This is the aerial of a child's handheld remote, which sends at 433.92 MHz to a toy car some 10 m away. Datum: its solder hole, at the top of the remote's board.

- Hole 1.4 across, board 1.6 thick.
- The radio module stands upright beside it, 19.5 high; its nearest edge is 6 mm from the hole.
- A 3 mm cover sheet lies on the board; its window ends 3.5 mm from the hole. The aerial is put in last, from above.
- Nothing may stand more than 58 mm above the board.
- It is knocked and bent by small hands, and has no support but its solder joint.
- One to a remote, 3,000 a year.

A straight quarter wave would be 173 mm long, three times the height allowed. Wound into an open coil, the aerial stays low, and the coil's inductance makes up for the missing height. That takes more wire than a straight quarter wave, not less.

I bend it from one piece of 1.2 mm copper wire, which fits the hole, solders well and can be bent back after a knock. Black lacquer covers it. About 323 mm of wire goes into it. Four turns at a pitch of 7.5 mm would take only 143 mm, but the aerial would be tuned far above 433.92 MHz: they have about 39 nH, or 106 ohms at that frequency, where a rod of this height needs some 500. Ten turns at 3.6 mm have about 208 nH, or 566 ohms, which leaves some wire to trim off. The exact length has to be found by trimming on a finished remote, with the end loop bent anew after each cut, and how far it reaches has to be tested.

The stem passes 3 mm down through the board and rises straight through the window. A knee of 2 mm radius leads into the coil, which begins 20 mm up, level with the module's top and clear of the cover sheet. Ten turns at a pitch of 3.6 mm, 10.4 mm across outside, end about 57 mm above the board. The gap between them is 2.4 mm, where a pitch of 7.5 mm would leave 6.3, and turns that a knock has closed up must be drawn apart again.

A plain cut end on top of the coil could hurt a child's eye. So the last 7.5 mm of wire turns inward into a loop, 4.4 mm across outside, that lies nearly flat within the top turn. It is three quarters of a round, and the top turn closes it: the cut end faces the inside of that turn, 0.3 mm away at the nearest point. A full round would run into it.

The model, in CadQuery:

```python
"""Transmitter aerial. Z = 0 is the top of the board."""

import math

import cadquery as cq

PIN_BELOW = 3
TX_AERIAL_D, TX_AERIAL_STEM = 1.2, 21
COIL_R, COIL_PITCH, COIL_TURNS, COIL_KNEE_R = 4.6, 3.6, 10, 2
LOOP_R = 1.6  # hides the cut end within the top turn

coil_z = TX_AERIAL_STEM - PIN_BELOW + COIL_KNEE_R
coil = (
    cq.Wire.makeHelix(COIL_PITCH, COIL_TURNS * COIL_PITCH, COIL_R)
    .rotate(cq.Vector(0, 0, 0), cq.Vector(0, 0, 1), -90)
    .translate(cq.Vector(COIL_KNEE_R, COIL_R, coil_z))
)
slope = math.atan(COIL_PITCH / (2 * math.pi * COIL_R))
along = cq.Vector(math.cos(slope), 0, math.sin(slope))
start = cq.Vector(COIL_KNEE_R, 0, coil_z)
end, ahead = start + cq.Vector(0, 0, COIL_TURNS * COIL_PITCH), along * LOOP_R
inward = cq.Vector(0, LOOP_R, 0)
loop = cq.Edge.makeThreePointArc(end, end + inward * 2, end + inward - ahead)  # three quarters of a round: a full one would run into the top turn

knee_z = coil_z - COIL_KNEE_R * math.tan(slope)
knee_cut = COIL_KNEE_R * math.tan((math.pi / 2 - slope) / 2)  # from the corner to the ends of the bend
stem = (
    cq.Workplane("XZ")
    .moveTo(0, -PIN_BELOW)
    .lineTo(0, knee_z - knee_cut)
    .tangentArcPoint((knee_cut * along.x, knee_z + knee_cut * along.z), relative=False)
    .lineTo(COIL_KNEE_R, coil_z)
)

aerial = (
    cq.Workplane("XY", origin=(0, 0, -PIN_BELOW))
    .circle(TX_AERIAL_D / 2)
    .sweep(stem)
    .union(
        cq.Workplane(cq.Plane(origin=start, xDir=(0, 1, 0), normal=along))
        .circle(TX_AERIAL_D / 2)
        .sweep(coil, isFrenet=True)
    )
    .union(
        cq.Workplane(cq.Plane(origin=end, xDir=(0, 1, 0), normal=along))
        .circle(TX_AERIAL_D / 2)
        .sweep(loop)
    )
)

result = aerial
```
